A mesh belt that sifts beach sand runs between two chains. At its lower end each chain turns on an idler sprocket, and both sprockets sit on this fixed axle. Distances are from the belt's middle, the same on both sides.

- Idler bearings: bore 15, 12 wide, centred at 270.
- Side walls: 285 to 290, each with a slot 15.2 wide along the belt. The axle moves in the slots by 23 mm to tension the belt.
- An M6 screw at 313, outside each wall and parallel to the belt, pulls its end of the axle. The two are set separately to square the belt.
- Loose spacers fill the room between bearing and wall.
- Load: up to 754 N on each idler, along the belt, if it is reversed against a jam.
- Constant wet sand and salt. 60 a year.

The walls only guide the axle; the two screws hold it. Each idler therefore bends it with 754 N x 43 mm = 32 N m, and that moment runs all the way across. At the 15 mm bearing seat it gives 98 MPa. Between the idlers I leave the bar at 18 mm, where it is 57 MPa, and the step makes a shoulder for each bearing.

The seats are 15.01 mm for a light press. Beyond them the ends are 14.9, so the bearings slide on freely and the axle moves in its slots. It is 646 mm long, with 10 mm beyond each screw.

The M6 threads go straight through the ends. The full 14.9 mm of thread is two and a half times the screw's diameter. I turn the ends of drawn 316 bar and tap the cross holes in a jig. Stainless suits it, as a coating would wear off in the slots.

The model, in CadQuery:

```python
"""Idler axle. It stands still in the walls' slots, outside which a jack screw goes through each end."""

import cadquery as cq

SIDES = (1, -1)  # the axle's two ends
LEAD_IN = 0.5
GRIP = 0.02
CHAIN_X = 270
JACK_X = 313
IDLER_RING = (15, 12)
IDLER_AXLE_D = 18
IDLER_AXLE_HALF = 323

(bore, width), end = IDLER_RING, IDLER_AXLE_HALF
shoulder, seat = CHAIN_X - width / 2, bore + GRIP / 2
neck = bore - 0.1
half = [
    (IDLER_AXLE_D / 2, shoulder),
    (seat / 2, shoulder),
    (seat / 2, shoulder + width),
    (neck / 2, shoulder + width + 1),
    (neck / 2, end - LEAD_IN),
    (neck / 2 - LEAD_IN, end),
    (0, end),
]
axle = (
    cq.Workplane("XZ")
    .polyline(half + [(r, -z) for r, z in half[::-1]])
    .close()
    .revolve(360, (0, 0), (0, 1))
)
jack_holes = (
    cq.Workplane("XZ")
    .pushPoints([(0, a * JACK_X) for a in SIDES])
    .circle(6 / 2)
    .extrude(12, both=True)
)

result = axle.cut(jack_holes)
```
